The finger piece for a server's power button. It sits on a small switch behind the front panel. Millimetres back from the panel's front face.
- Panel: 1 thick, with a 12.0 round hole on the switch's axis.
- Switch: round stem of 3.5 diameter, tip at 1.5; body face at 6.5. It closes after 0.25 of travel at 2.6 N and returns by itself. Its board has 0.25 of play each way on its screws.
- The button can be felt by a finger but hardly stands out. It must not fall out through the panel, rub in its hole, or hold the switch pressed when parts are at their limits.
- No tools or screws to fit it.
- Light grey, touched by hand, indoors.
- 3,000 a year.

A button this small, with a socket and a flange, is a moulding: ABS, coloured grey in the material.

The front is 11.4 across, so 0.3 is free all round in the hole. The board's play could take 0.25 of that, so the board is shifted until the button is centred, and only then screwed tight. It stands 0.8 proud and is still 0.55 proud when pressed. A flange of 13.8 behind the panel cannot pass the hole. It rests 0.5 behind the sheet, so tolerances do not press the switch.

The socket is six-sided, 3.4 across flats, on a 3.5 stem. The flats crush a little and grip without needing an exact bore. Its boss ends 1.4 short of the switch body, well beyond the 0.25 of travel.

Solid, the front would be 3.5 thick and sink as it cooled. It is cored from behind, which leaves about 1.2 in a ring round the boss and in the middle above the stem. Between them the boss's wall, 1.7 thick, runs up to the front, and a faint ring may still sink there. Outer faces taper by 1 degree for release, and the front edge is rounded by 0.4.

The part in FreeCAD (millimetres):

```python
"""Power cap. z = 0 is the front of its flange and the floor of its socket, 1.5 behind the panel's front face; z points to the front."""

import math

import FreeCAD as App
import Part
from FreeCAD import Vector

SWITCH_POST_H = 10
POWER_D = 11.4
STEM_D = 3.5
SWITCH_H = 8.5
POWER_PROUD = 0.8
CAP_WALL, CAP_BORE = 1.2, STEM_D - 0.1  # a cap is pressed onto its stem; the flats of its six-sided socket crush
CAP_Y = SWITCH_POST_H - SWITCH_H  # the stem's tip and the cap's flange stand clear of the panel, so that no sum of tolerances presses the switch
d = POWER_D
proud = POWER_PROUD


def drafted(r, h, direction):
    """A round boss from z = 0 that narrows by 1 degree."""
    return Part.makeCone(r, r - h * math.tan(math.radians(1)), h, Vector(0, 0, 0), direction)


def round_top(shape, radius):
    """Fillet the edges of the top face."""
    top = shape.BoundBox.ZMax
    edges = [e for e in shape.Edges if abs(e.CenterOfMass.z - top) < 1e-4]
    return shape.makeFillet(radius, edges)


up, down = Vector(0, 0, 1), Vector(0, 0, -1)

cap = round_top(drafted(d / 2, CAP_Y + proud, up), 0.4)
flange = drafted(d / 2 + CAP_WALL, CAP_WALL, down)
post = drafted(CAP_BORE / 2 + CAP_WALL, 3 * CAP_WALL, down)
corner_r = CAP_BORE / math.cos(math.pi / 6) / 2
corners = [
    Vector(corner_r * math.cos(i * math.pi / 3), corner_r * math.sin(i * math.pi / 3), 0)
    for i in range(6)
]
hexagon = Part.Face(Part.makePolygon(corners + corners[:1]))
socket = hexagon.extrude(Vector(0, 0, -3 * CAP_WALL))
cap = cap.fuse(flange).fuse(post).removeSplitter().cut(socket)

if d > CAP_BORE + 5 * CAP_WALL:  # a cap this wide is cored out
    base = Vector(0, 0, -CAP_WALL)
    ring = Part.makeCylinder(d / 2 - CAP_WALL, CAP_Y + proud, base).cut(
        Part.makeCylinder(CAP_BORE / 2 + CAP_WALL, CAP_Y + proud, base)
    )
    bore = Part.makeCylinder(CAP_WALL, CAP_Y + proud, base)
    cap = cap.cut(round_top(ring, 0.3))
    cap = cap.cut(round_top(bore, 0.3))

result = cap.removeSplitter()
Part.show(result)
```
